Along each long side of the tank, a frame tops the thin finned wall and gives the bolted cover its seat.

Datum: mid-length, on the wall's outer face, at its top edge. Fins stand out from the wall below z = -7 mm. The cover's gasket lies on the frame at z = 49. The cover reaches 40 mm outward and 652.75 mm either way along. Its 18 M10 bolts stand 19.25 mm outward, evenly spaced from -632 to +632, and end 18 mm below the gasket's seat. The end frames meet this one at ±612.75.

For transport, lashings need a 20 mm opening just beyond each corner of the tank.

An internal fault of 0.3 bar loads each of the cover's 46 bolts with 390 N. In a crane lift the tank hangs from the same bolts: on average at most 2,300 kg x 9.81 / 46 = 490 N each. Oil inside, weather outside. Make 1,200 a year.

An angle does both jobs: its upright leg continues the tank's wall and its flange carries the gasket and bolts. The leg is 56 mm high, so it rises 49 mm above the sheet and laps it by 7 mm for an oil-tight weld. The flange is 40 mm wide, level with the cover's edge.

Pressure and lifting load the 5 mm flange only lightly. One bolt's 490 N acts 14.25 mm from the leg over a 74 mm pitch: 490 x 14.25 / (74 x 5²/6) = 23 MPa.

The angle is as long as the cover, 1,305.5 mm, so its leg runs 40 mm past each corner of the tank as a lashing ear. The 20 mm hole sits 35 mm down, which leaves 7 mm under the end of the bolt above it and almost 11 mm of steel at the edges. The ears' lower corners are rounded by 15 mm.

S235 angle of 60 x 40 x 5 is sawn to length, and its long leg trimmed to 56 mm. Welding would shift the bolt holes, so these 12 mm holes are drilled afterwards.

The rolled angle has a 6 mm radius in its root. The usual 20 mm washers under the flange would overlap it by 1.75 mm and ride up by 0.3 mm, which tilts the nuts. The designer of the cover's bolting is therefore asked for M10 washers of 18 mm there: they rise by only 0.05 mm.

The part in OpenSCAD (millimetres):

```openscad
// Side frame. Its z = 0 is the flange's top, 49 mm above the wall's top edge.

$fn = 96;

tank_width = 462;  // inside the corrugated walls
tank_length = 1222;
wall_t = 1.75;  // the fins take up the oil's swelling, 18 litres for each 0.1 bar
skin_x = tank_width / 2 + wall_t;
skin_y = tank_length / 2 + wall_t;
frame_leg = 56;
frame_flange = 40;
frame_t = 5;
frame_root_r = 6;  // as rolled; washers 18 across are asked for under the flange, as they hardly ride up on it
lashing_hole = 20;
lashing_drop = 35;
lashing_r = 15;
cover_length = 2 * (skin_y + frame_flange);
bolt_x = 252;
bolt_y = 632;
bolts_along = 18;
bolt_hole = 12;  // drilled in the welded tank, through a jig
bolt_ys = [for (k = [0 : bolts_along - 1]) bolt_y * (2 * k / (bolts_along - 1) - 1)];
eps = 0.01;


module leg_profile() {
    difference() {
        hull() {
            translate([-cover_length / 2, -frame_t])
                square([cover_length, frame_t]);
            for (side = [-1, 1])
                translate([side * (cover_length / 2 - lashing_r), lashing_r - frame_leg])
                    circle(lashing_r);
        }
        for (side = [-1, 1])
            translate([side * bolt_y, -lashing_drop])
                circle(d = lashing_hole);  // the leg runs past the corners as lashing ears
    }
}


module flange(length, holes) {
    difference() {
        translate([-length / 2, 0, -frame_t])
            cube([length, frame_flange, frame_t]);
        for (along = holes)
            translate([along, bolt_x - skin_x, -frame_t - eps])
                cylinder(d = bolt_hole, h = frame_t + 2 * eps);
    }
}


module root(length) {
    translate([-length / 2, frame_t, -frame_t])
        rotate([90, 0, 90])
            linear_extrude(length)
                difference() {
                    translate([-eps, -frame_root_r])
                        square(frame_root_r + eps);
                    translate([frame_root_r, -frame_root_r])
                        circle(frame_root_r);
                }
}


union() {
    translate([0, frame_t, 0])
        rotate([90, 0, 0])
            linear_extrude(frame_t)
                leg_profile();
    flange(cover_length, bolt_ys);
    root(cover_length);
}
```
